Design the knife that slices the soil upright, just ahead of a plough body. It wears all the time in sandy ground and meets roots and stones. 500 a year.

It hangs from a flat bar, 41.3 mm wide fore and aft and 15.9 thick, and is welded to the bar's square-cut end. That end slopes: the bar comes down at 40 degrees to the knife's plane, from the beam's side. The whole coulter leans 21 degrees, lower end forward.

The knife must reach about 320 mm below the weld. The face away from the beam cuts the furrow wall and should leave it clean and flat. The soil pushes back with up to 1.65 kN, at worst on the tip. The lower edge should not drag along the furrow's floor.

Wear decides the material: 450 HB wear plate, 7.9 mm thick, laser-cut and ground. At this thickness it needs no preheating before it is welded to the bar, as long as both are dry and at room temperature and the filler is a low-hydrogen one.

The front edge is ground at 25 degrees from the beam's side only, leaving a 0.5 mm land. The outer face stays flat right up to the edge, so the furrow wall is cut clean.

The top is as wide as the bar, 41.3 mm, and ground to the slope of the bar's end for a close weld. There the tip load gives 1.65 kN × 319 mm over 2,254 mm³, about 233 MPa. Just below, the blade widens to about 67 mm, with 30 mm radii at the two shoulders, which gives it metal to wear away.

The tip is at the front, 319 mm down. From there the lower edge rises toward the back, by about 23 degrees once the coulter leans, so only the tip is near the floor.

The part in FreeCAD (millimetres):

```python
"""Coulter blade."""

import math

import FreeCAD as App
import Part
from FreeCAD import Vector

T8 = 7.94
COULTER_W = 41.275
COULTER = [175, (40, 36), 38]
BLADE = [(-COULTER_W / 2, 0), (-28, -40), (-35.5, -239), (48.5, -319), (39, -27), (COULTER_W / 2, 0)]
LAND = 0.5  # what grinding leaves of an edge
BLADE_BEVELS = [(*BLADE[3:5], 25), (BLADE[-1], BLADE[0], 90 - COULTER[1][0])]  # the edge, and the seat on the shank


def flat_coulter_blade(t):
    outline = Part.makePolygon([Vector(x, y, 0) for x, y in [*BLADE, BLADE[0]]])
    blade = Part.Face(outline).extrude(Vector(0, 0, t))
    shoulders = [e for e in blade.Edges if e.BoundBox.YMin > -50 and e.BoundBox.YMax < -10]
    return blade.makeFillet(30, shoulders)


part = flat_coulter_blade(T8)
for a, b, angle in BLADE_BEVELS:
    heading = math.degrees(math.atan2(b[1] - a[1], b[0] - a[0]))
    waste = Part.makeBox(1000, 1000, 100, Vector(-500, -500, 0))
    waste.rotate(Vector(0, 0, 0), Vector(1, 0, 0), angle)
    waste.rotate(Vector(0, 0, 0), Vector(0, 0, 1), heading)
    waste.translate(Vector(a[0], a[1], LAND))
    part = part.cut(waste)

result = part
Part.show(result)
```
